Busbar insulators in a battery cabinet are pressed from polyester moulding compound and need an M6 thread in each end. Design that threaded insert.

- An insulator is 30 mm high. Two inserts face each other on its axis, mouths flush with its ends, and at least 3 mm of solid compound must stay between them.
- Screws enter 7.3 to 9.3 mm from the mouth. The parts they clamp have 6.6 mm holes, and the clamping force should not rest on the compound.
- In the mould, each insert sits on a 4.98 mm pin, with its mouth on the pin's shoulder. No compound may get into the thread.
- Tightening a cable terminal levers the insulator over and pulls at an insert with about 180 N. The insert must neither come out nor turn.
- Sealed cabinet, outdoors.
- 16,000 a year.

Compound under pressure would creep into an open thread, so the insert is blind. The pressure on its closed end also pushes its mouth against the pin's shoulder. I turn it from C360 brass, which cuts freely; that counts at 16,000 a year.

The length follows from the screws. They enter up to 9.3, so the thread runs 11 deep, the drilling 12.5, and a 1 mm floor makes 13.5. Two of these in 30 mm leave exactly the 3 mm of compound asked for. The floor must be cut flat, because the point of an ordinary 5 mm drill is 1.5 long and would pierce it. Such a drill therefore stops at 11 of full diameter, and a flat-bottomed one takes the hole to 12.5.

An outside diameter of 10 puts a brass ring 1.7 wide round each 6.6 mm hole, and this takes the clamping force.

A groove at mid-length, 2 wide and 8.6 across, fills with compound and keys the insert. Its shoulder has 20 mm², so 180 N presses on it with 9 MPa. The wall under the groove is still 1.3 outside the thread. A knurl, drawn plain, stops it turning.

The part in CadQuery (millimetres):

```python
"""Insulator bush. A blind M6 insert: its floor keeps the BMC out of the thread, and the moulding pressure on it shuts the mouth against the mould."""

import cadquery as cq

PITCH = {4: 0.7, 5: 0.8, 6: 1, 8: 1.25}
BUSH_THREAD, BUSH_D, BUSH_GROOVE = 6, 10, (8.6, 2)
BUSH_TAP, BUSH_DRILL, BUSH_FLOOR = 11, 12.5, 1
BUSH_CORE, BUSH_L = BUSH_THREAD - PITCH[BUSH_THREAD], BUSH_DRILL + BUSH_FLOOR  # 3 of solid BMC lies between the two floors


def groove(d, width, z):
    """A turned groove about z, down to the diameter d."""
    return (
        cq.Workplane("XY", origin=(0, 0, z - width / 2))
        .circle(d)
        .circle(d / 2)
        .extrude(width)
    )


def bush_blank():
    """Knurled, with a groove that keys it in the moulding."""
    return (
        cq.Workplane("XY")
        .circle(BUSH_D / 2)
        .extrude(BUSH_L)
        .cut(groove(*BUSH_GROOVE, BUSH_L / 2))
    )


bush = (
    bush_blank()
    .cut(cq.Workplane("XY").circle(BUSH_CORE / 2).extrude(BUSH_DRILL))
    .cut(cq.Workplane("XY").circle(BUSH_THREAD / 2).extrude(BUSH_TAP))
)

result = bush
```
